Two battery leads, each 6.2 mm thick, run side by side above a drone's floor plate with their axes 17 mm apart and 10.2 mm up, and this part supports them there so that a tug on a plug doesn't reach their solder joints. A cable tie, 3.6 mm wide and 1.2 mm thick, goes round leads and part and through two slots in the plate, centred 13 mm either side of the middle. Under load the leads can heat the face they lie on to just over 80 °C; 500 a year.

Heat settles the material: PETG would creep under a tight tie at 80 °C, while PA12 keeps its shape. Printing it from nylon powder needs no tooling, which suits 500 small pieces.

The saddle is a block 25.6 mm long and 8 mm wide that stands on the plate. Two round troughs fit the leads and hold them at their height. The outer lips rise 1.1 mm beside each lead, and the middle stands up to the leads' axes, so they can't roll together when the tie is drawn tight.

A groove in each end, 4 mm wide and 1.2 mm deep, takes the tie. It keeps the band from sliding off along the leads and brings it down in line with the plate's slots. No screws are needed, because the same tie holds leads and saddle.

The model, in OpenSCAD:

```openscad
// Lead saddle. Carries both battery leads at the height of their pads. The tie runs in the grooves at its ends.

$fn = 96;
eps = 0.01;

PLATE = 3;
EAR = 3;
Z_BELLY = EAR;
Z_BAY = Z_BELLY + PLATE;
NUT_M3 = 2.4;
ESC_T = 2;
BUSH_FLANGE = [6, 1.2];
SINK_WALL = 1.5;
Z_SINK = Z_BAY + SINK_WALL;
Z_ESC = Z_SINK + NUT_M3 + BUSH_FLANGE[1];
TIE = [3.6, 1.2];
SADDLE = 8;
SADDLE_TROUGH = 1.1;
BATTERY_WIRE = 6.2;
// the leads' axes, from the middle and up from the drone's feet
LEAD_X = 8.5;
Z_LEAD = Z_ESC + ESC_T + BATTERY_WIRE / 2;

side = LEAD_X + BATTERY_WIRE / 2;
axis = Z_LEAD - Z_BAY;

module both_sides(x) {
    for (s = [1, -1])
        translate([s * x, 0, 0])
            children();
}

module saddle() {
    difference() {
        union() {
            linear_extrude(axis - BATTERY_WIRE / 2 + SADDLE_TROUGH)
                offset(r = 0.5) offset(delta = -0.5)
                    square([2 * (side + TIE[1]), SADDLE], center = true);
            translate([-LEAD_X, -SADDLE / 2, 0])
                cube([2 * LEAD_X, SADDLE, axis]);
        }
        both_sides(LEAD_X)
            translate([0, 0, axis])
                rotate([90, 0, 0])
                    cylinder(r = BATTERY_WIRE / 2, h = SADDLE + 2 * eps, center = true);
        both_sides(side + TIE[1])
            translate([-TIE[1], -(TIE[0] + 0.4) / 2, -eps])
                cube([2 * TIE[1], TIE[0] + 0.4, axis + eps]);
    }
}

saddle();
```
